A palletising robot of 590 kg needs a plate that ties it to a concrete floor with M20 anchors, within an area of 750 by 750 mm; 1,200 are made a year. Measured from the swing axis, with x to the rear, its cast base stands on four 66 mm bosses at x ±194, y ±234, each held by an M20 × 55 screw whose head seats 32 mm above the plate, and is located by two 12 mm pins, 32 long and half sunk in the plate, at (−212, −165) and (212, 165); its foot reaches x ±235 and y ±275, narrows to y ±232 between x ±95, and has connectors at the rear out to x 335. The base passes on an overturning moment of 10 kN m in any direction and, if the robot overruns its stop, a twist of 16 kN m.

The screws set the thickness. They reach 55 − 32 = 23 mm into the plate, so 25 mm gives them more than one diameter of thread and keeps their tips 2 mm off the floor.

The plate is S235, laser-cut to 660 by 640 mm, then drilled and tapped in a jig and painted. It runs back to x 375, under the connectors.

Six 22 mm anchor holes lie at x −250, 45 and 340, y ±288. These places are outside the foot's corners or beside its waist, so a socket reaches every nut. The base tips over its bosses, so the levers run from there to the anchors on the far side. Tipped sideways, three anchors share 10/0.522 = 19 kN; tipped fore and aft, two share at most 10/0.444 = 23 kN, or 11 kN each; tipped over a corner, one takes at most 10/0.685 = 15 kN, and each anchor must be chosen for that. The twist adds up to 8 kN of shear.

The pin holes are reamed 16 mm deep and stay blind, so a pin cannot sink through.

CAD program (CadQuery, mm):

```python
"""Floor plate."""

import math
import cadquery as cq

JIG_LEAD = 0.2  # a jig's reamer goes this near to the floor of a blind hole

FLOOR_PLATE = 25
FLOOR_ANCHORS = [(u, v) for u in (-250, 45, 340) for v in (-288, 288)]
ANCHOR_CLEARANCE = 22  # ISO 273
BASE_SCREWS = [(u, v) for u in (-194, 194) for v in (-234, 234)]
SCREW_SIZE = 20
BASE_PINS = [(-212, -165), (212, 165)]
PIN_D, PIN_LENGTH = 12, 32

plate = (
    cq.Workplane("XY")
    .box(660, 640, FLOOR_PLATE, centered=False)
    .translate((-285, -320, 0))
    .edges("|Z")
    .fillet(20)
    .faces(">Z")
    .workplane(origin=(0, 0, 0))
    .pushPoints(FLOOR_ANCHORS)
    .hole(ANCHOR_CLEARANCE)
    .pushPoints(BASE_SCREWS)
    .hole(SCREW_SIZE)
)

# A reamed hole, whose pilot goes on and ends in the drill's point.
pilot = PIN_D - 0.2
end = FLOOR_PLATE - PIN_LENGTH / 2
floor = end - JIG_LEAD
tip = floor - pilot / 2 * math.tan(math.radians(20))
recess = (
    cq.Workplane("XZ")
    .polyline([
        (0, FLOOR_PLATE),
        (PIN_D / 2, FLOOR_PLATE),
        (PIN_D / 2, end),
        (pilot / 2, end),
        (pilot / 2, floor),
        (0, tip),
    ])
    .close()
    .revolve(360, (0, 0), (0, 1))
)
for u, v in BASE_PINS:
    plate = plate.cut(recess.translate((u, v, 0)))

result = plate
```
